- Covers the drain valve of an oil-filled transformer: keeps dirt and rain off it, and holds back any oil that weeps past its seat.
- Datum: the shoulder of the drain body, 34 mm across, which the cap seats on.
- Outward from there, the body has a 27.8 mm groove, 3 mm wide, holding an O-ring of 27.5 × 1.5 mm; then an M30 × 1.5 thread to 12 mm; then a plain 27.8 mm neck to 18 mm.
- The valve's 10 mm spout ends 31.6 mm out when shut. It moves out 1.5 mm for each turn that the valve is opened.
- Pressure behind a leaking valve: up to 34 kPa.
- Removed by hand, only for draining or sampling.
- Outdoors, low on the tank, exposed to knocks in transport.
- 500 a year.

The cap is a second barrier, so it must seal without depending on how hard someone tightens it. An O-ring squeezed radially does that. A plain skirt, 30.2 mm in bore and 3 mm long, slides over the ring and presses its 1.5 mm cord to 1.2 mm, or by 20%. The thread starts behind the skirt.

Pressure pushes the cap off with only 0.034 × 716 mm² = 24 N, so hand tightening is enough and the outside is plain and round.

It is turned from S235 bar, 36 mm across and 37 mm long, and painted outside. The wall is 3 mm at the thread and the crown 4 mm, to take knocks.

The inside is 33 mm deep, 1.4 mm beyond the shut spout. If the valve is left open by two turns, the spout meets the crown and holds the cap 1.6 mm off its seat, which warns the crew.

The part in CadQuery (millimetres):

```python
"""Drain cap."""

import cadquery as cq

DRAIN_CAP_D = 36
DRAIN_CAP_H = 37
DRAIN_CAP_DEPTH = 33
MOUTH = 0.3  # the skirt's mouth is wider by this all round, to lead it over the O-ring
DRAIN_CAP_SKIRT = 0.1

# ISO metric thread along z, from its mouth to its end
THREAD_D = 30
THREAD_PITCH = 1.5
THREAD_START = 3
THREAD_END = 14

bore, r = round(THREAD_D - 1.083 * THREAD_PITCH, 1) / 2, DRAIN_CAP_D / 2

# The thread sits behind a plain skirt, which slides over the O-ring in the mating thread's relief.
skirt = THREAD_D / 2 + DRAIN_CAP_SKIRT

result = (
    cq.Workplane("XZ")
    .polyline([
        (skirt + MOUTH, 0),
        (skirt, 2 * MOUTH),
        (skirt, THREAD_START),
        (THREAD_D / 2, THREAD_START + DRAIN_CAP_SKIRT),
        (THREAD_D / 2, THREAD_END),
        (bore, THREAD_END),
        (bore, DRAIN_CAP_DEPTH),
        (0, DRAIN_CAP_DEPTH),
        (0, DRAIN_CAP_H),
        (r, DRAIN_CAP_H),
        (r, 0.5),
        (r - 0.5, 0),
    ])
    .close()
    .revolve(360, (0, 0), (0, 1))
    .faces(">Z")
    .edges()
    .fillet(5)
)
```
